- Cuts grass over a width of 550 mm, and lifts it so that it stands up and leaves the deck.
- Datum: the motor's axis and the hub's lower face.
- The 22 mm shaft reaches 3 mm below that face. Two M8 screws drive the blade, 30 mm either side of the axis. An M10 bolt with a 37 mm washer holds it from below.
- The nearest deck wall is 282 mm from the axis. The deck's top plate is 80 mm above the hub's lower face.
- 3,000 rpm, clockwise seen from above; 8.8 N m peak, braked with 4 N m.
- It hits stones. It must not shatter, and crews regrind it.
- 400 a year, plus spares.

A flat bar 546 mm long and 64 mm wide sweeps 550 mm at its corners and stays 7 mm clear of the wall. It is 4 mm thick, so the shaft's 3 mm locates it in a 22.3 mm hole.

Each end has its edge in front. Behind it, over the outer 78 mm, a wing is folded up by 25 degrees to draw air and lift the grass. The edges are ground at 30 degrees with a 0.5 mm land.

42CrMo4 is cut and folded soft, then oil-hardened and tempered to 45 HRC. That holds an edge but still bends before it breaks. Grinding comes last, so that hardening can't burn a thin edge.

The middle is 50 mm wide. Half a blade, 0.43 kg at 143 mm, pulls with 6.1 kN. Beside the centre hole, 27.7 x 4 mm carries it at 55 MPa.

The neck where the wing starts, 195 mm out, is worse off. It is 32 mm wide, and grinding leaves it 117 mm2. The end beyond it, 0.15 kg at 234 mm, pulls with 3.5 kN, 15.6 mm to one side of the neck's centroid and 2.3 mm above it. The pull and its two bending moments make 30 + 92 + 106 = 228 MPa at the inner corner between bar and wing. If this corner were sharp, hardening or a stone could start a crack there, and the wing would fly off. So it has a radius of 4 mm at both ends, which still stops short of the bend. With it the peak is about twice 228, or 460 MPa, and at 45 HRC the steel yields near 1,300 MPa.

The model, in CadQuery:

```python
"""Blade. Turns clockwise, seen from above, so that its drag tightens the bolt: each end has its edge in front and its wing behind.
Its underside is at z = 0, so the hub's lower face lies at z = 4."""

from math import cos, radians, sin, tan
import cadquery as cq

SIDES = (-1, 1)  # left, right


def polar(at, radius, angle):
    return at[0] + radius * cos(radians(angle)), at[1] + radius * sin(radians(angle))


BLADE_SHAFT = 22
BLADE_SCREW_X = 30
BLADE_HALF, BLADE_W, BLADE_WAIST, BLADE_T, EDGE_X, EDGE_ANGLE, EDGE_LAND = 273, 64, 50, 4, 150, 30, 0.5
WING_X, WING_Y, WING_W, WING_ANGLE, WING_R = 195, 7, 26, 25, 8
ROOT_R = 4  # in the inner corner between bar and wing; the bend starts 4.3 behind the bar


def both_ends(body):
    """The body together with its copy at the other end of the blade."""
    return body.union(body.rotate((0, 0, 0), (0, 0, 1), 180))


def upright_edges(body, x):
    """The vertical edges at this distance to the left and right of the shaft."""
    return body.edges("|Z").filter(lambda line: abs(abs(line.Center().x) - x) < 0.1)


ground = True

# bar: corners (x, y) or (x, y, radius) of one half, the other half is the same turned by 180 degrees
edge, waist = BLADE_W / 2, BLADE_WAIST / 2
half = [(EDGE_X - 20, -waist, 20), (EDGE_X, -edge), (BLADE_HALF, -edge), (BLADE_HALF, 0), (WING_X - 18, 0, 10), (EDGE_X - 10, waist, 30)]
corners = [(c[0], c[1]) for c in half] + [(-c[0], -c[1]) for c in half]
blade = cq.Workplane("XY").polyline(corners).close().extrude(BLADE_T)
for x, _, *radius in half:
    if radius:
        blade = upright_edges(blade, x).fillet(radius[0])
blade = (
    blade.faces(">Z").workplane(origin=(0, 0, 0))
    .hole(BLADE_SHAFT + 0.3)
    .pushPoints([(s * BLADE_SCREW_X, 0) for s in SIDES])
    .hole(8.5)
)

# wings: sheet bent upwards behind the bar
outer_r = WING_R + BLADE_T
bend = (WING_Y - outer_r * tan(radians(WING_ANGLE / 2)), outer_r)  # centre of the bend
tip = polar((WING_Y, 0), WING_W, WING_ANGLE)
wing = (
    cq.Workplane("YZ", origin=(WING_X, 0, 0))
    .moveTo(0, 0)
    .lineTo(bend[0], 0)
    .threePointArc(polar(bend, outer_r, WING_ANGLE / 2 - 90), polar(bend, outer_r, WING_ANGLE - 90))
    .lineTo(*tip)
    .lineTo(*polar(tip, BLADE_T, WING_ANGLE + 90))
    .lineTo(*polar(bend, WING_R, WING_ANGLE - 90))
    .threePointArc(polar(bend, WING_R, WING_ANGLE / 2 - 90), (bend[0], BLADE_T))
    .lineTo(0, BLADE_T)
    .close()
    .extrude(BLADE_HALF - WING_X)
)
blade = blade.union(both_ends(wing))

if ground:
    bevel = (
        cq.Workplane("YZ", origin=(EDGE_X - 40, 0, 0))
        .polyline([(-edge, EDGE_LAND), polar((-edge, EDGE_LAND), 7.5, EDGE_ANGLE), (-edge, 2 * BLADE_T)])
        .close()
        .extrude(BLADE_HALF)
    )
    blade = blade.cut(both_ends(bevel))

blade = upright_edges(blade, WING_X).fillet(ROOT_R)

result = blade
```
